Three jaw slots, 120° apart in the top of a gripper, need a fixed cover that keeps grinding dust out and serves as the track for three sliding dust covers, each 37.5 × 17.5 mm. Through it pass the jaws' stems, 21.6 × 10 mm with 2 mm corners, whose centres travel between radius 24 and 30, and midway between the arms it must leave free three 7 mm legs at radius 17.6. Its ends lie in recesses of the end caps, 19 mm wide and 2 mm deep, between radius 36.5 and 48, and nothing may stand above its top face; the need is 600 a year.

Flat, thin and wanted 600 times a year, this is a laser-cut part; a stamping die would not pay. I use cold-rolled DC01, 2 mm thick to lie flush in the caps, with a PTFE lacquer for the sliding covers.

The arms are 18.5 mm wide. Each window is 28.4 × 10.8 mm, centred at radius 27: the stem, its 6 mm of travel and 0.4 mm all round. That leaves 3.85 mm beside each window.

Blends of 21 mm radius join the arms. They add material round the centre screws and end at radius 13.9, just inside the legs, which start at 14.1.

Every screw is countersunk, as nothing may stand proud: three M2.5 at radius 10 into the housing, and two M2 at radius 45 into each cap.

The model, in build123d:

```python
"""Y-plate."""

import math
from build123d import *

ARMS = (0, 120, 240)
FLANKS = (60, 180, 300)
CLEAR = {2: 2.2, 2.5: 2.7, 3: 3.4, 4: 4.3, 5: 5.3}
DRILL_POINT = 140
JAW_STROKE = 6
JAW_CORE = 10
JAW_R = 30
TIP_R = 48
PLATE_T = 2
PLATE_W = 18.5
PLATE_FILLET = 21
CENTRE_SCREW = 2.5
CENTRE_SCREW_R = 10
CENTRE_SINK_D = 5.5
TIP_SCREW = 2
TIP_SCREW_R = 45
TIP_SCREW_Y = 5
TIP_SINK_D = 4.9
WINDOW_GAP = 0.4
STEM_L = 21.6
STEM_W = JAW_CORE
STEM_CORNER = 2


def polar(radius, angle, across=0):
    """The point that lies radius out along a direction, and across to its left."""
    c, s = math.cos(math.radians(angle)), math.sin(math.radians(angle))
    return radius * c - across * s, radius * s + across * c


def point_length(d):
    return d / 2 / math.tan(math.radians(DRILL_POINT / 2))


def turned(points):
    """A solid of revolution about Z from (radius, z) corners."""
    with BuildPart() as solid:
        with BuildSketch(Plane.XZ):
            with BuildLine():
                Polyline(*points, close=True)
            make_face()
        revolve(axis=Axis.Z)
    return solid.part


def hole(*steps, mouth=0, point=True):
    """The room of a hole down from z = 0: (diameter, depth) steps, a 45 degree mouth, a drill's point."""
    points, top = [(0, 0), (steps[0][0] / 2 + mouth, 0)], mouth
    for d, depth in steps:
        points += [(d / 2, -top)] * bool(top) + [(d / 2, -depth)]
        top = depth
    return turned(points + [(0, -top - point * point_length(steps[-1][0]))])


def countersunk(size, sink_d, depth):
    return hole((CLEAR[size], depth), mouth=(sink_d - CLEAR[size]) / 2, point=False)


def y_shape(width, reach, radius):
    """Three arms of one width, blended where they meet."""
    with BuildSketch() as outline:
        with PolarLocations(reach / 2, len(ARMS)):
            Rectangle(reach, width)
        fillet(outline.vertices().sort_by_distance((0, 0, 0))[:len(ARMS)], radius)
    return outline.sketch


def stem_outline(gap=0, travel=0):
    """The stem of an intermediate jaw, or an opening that it moves in."""
    with BuildSketch() as outline:
        RectangleRounded(STEM_L + travel + 2 * gap, STEM_W + 2 * gap, STEM_CORNER + gap)
    return outline.sketch


CENTRE_SCREWS = [polar(CENTRE_SCREW_R, flank) for flank in FLANKS]
TIP_SCREWS = [polar(TIP_SCREW_R, arm, side * TIP_SCREW_Y) for arm in ARMS for side in (-1, 1)]


def y_plate_shape():
    with BuildSketch() as shape:
        add(y_shape(PLATE_W, TIP_R, PLATE_FILLET))
        with PolarLocations(JAW_R - JAW_STROKE / 2, len(ARMS)):
            add(stem_outline(WINDOW_GAP, JAW_STROKE), mode=Mode.SUBTRACT)
    return shape.sketch


with BuildPart() as plate:
    extrude(y_plate_shape(), amount=PLATE_T)
    with Locations(*[(*at, PLATE_T) for at in CENTRE_SCREWS]):
        add(countersunk(CENTRE_SCREW, CENTRE_SINK_D, PLATE_T), mode=Mode.SUBTRACT)
    with Locations(*[(*at, PLATE_T) for at in TIP_SCREWS]):
        add(countersunk(TIP_SCREW, TIP_SINK_D, PLATE_T), mode=Mode.SUBTRACT)

result = plate.part
```
